A small diesel with its pump, 95 kg together, stands on four rubber mounts in the steel tub of a field robot. Two cross-bearers carry the mounts. This is one of them; 40 are needed a year.

Datum: the middle of the bearer's top face.

- It spans the tub between two side plates whose inner faces are 408 mm apart.
- It carries a mount 160 mm to each side of the middle. Each mount is 50 mm across, with an M10 stud that reaches 28 mm below the top face.
- The more heavily loaded bearer takes 340 N at each mount, and 1.4 kN in shocks.
- The engine's sump hangs 50 mm to one side of the bearer's centreline and swings 15 mm, so the bearer may be at most 70 mm wide.
- Mud and oil reach it.
- The studs must go in from above, with no access to the inside or underside.

The load is small: 1.4 kN acting 44 mm from the side plate makes 62 N m. The stud and the blind access decide the section.

I take 60 x 40 x 4 rectangular tube in S235, sawn to 408 mm and welded between the side plates. Its closed section also resists twisting when the engine rocks. Even with the hole in its top wall the stress stays below 10 MPa.

Lying flat, the tube is wider than the 50 mm mount and leaves 5 mm to the swinging sump. With 40 mm of height, the 28 mm stud ends 8 mm above the bottom wall.

A 4 mm wall is too thin for an M10 thread. The top wall therefore gets two 13 mm holes, 320 mm apart, for M10 rivet nuts set from above. The bottom wall stays closed. Sawing and drilling are the only work before welding, and the bearer is powder coated with the tub.

CAD program (CadQuery, mm):

```python
"""Engine bearer. The origin is the middle of the tube, 20 below the datum on its top face; y runs along the tube, z is up."""

import cadquery as cq

SIDES = (-1, 1)  # left, right; the right side mirrors the left
RIVET_HOLE = {6: 9, 8: 11, 10: 13}
TRACK_Y = 310
BEAM_IN = 69
WALL_T = 12
PAD_T = 20
PLATE = 5
TUB_Y = TRACK_Y - BEAM_IN - WALL_T - PAD_T
TUB_IN = TUB_Y - PLATE
FOOT_Y = 160
BEARER_SECTION = (60, 40, 4)


def box_tube(width, height, wall, radius, plane, length):
    """Hollow section, drawn on plane and running along its normal."""
    outer = (
        cq.Workplane(plane)
        .rect(width, height)
        .extrude(length / 2, both=True)
        .edges("|Y")
        .fillet(radius)
    )
    inner = (
        cq.Workplane(plane)
        .rect(width - 2 * wall, height - 2 * wall)
        .extrude(length / 2, both=True)
        .edges("|Y")
        .fillet(radius - wall)
    )
    return outer.cut(inner)


def make_engine_bearer():
    return (
        box_tube(*BEARER_SECTION, 8, "XZ", 2 * TUB_IN)
        .faces(">Z")
        .workplane(origin=(0, 0, 0))
        .pushPoints([(0, s * FOOT_Y) for s in SIDES])
        .hole(RIVET_HOLE[10], BEARER_SECTION[2])
    )


result = make_engine_bearer()
```
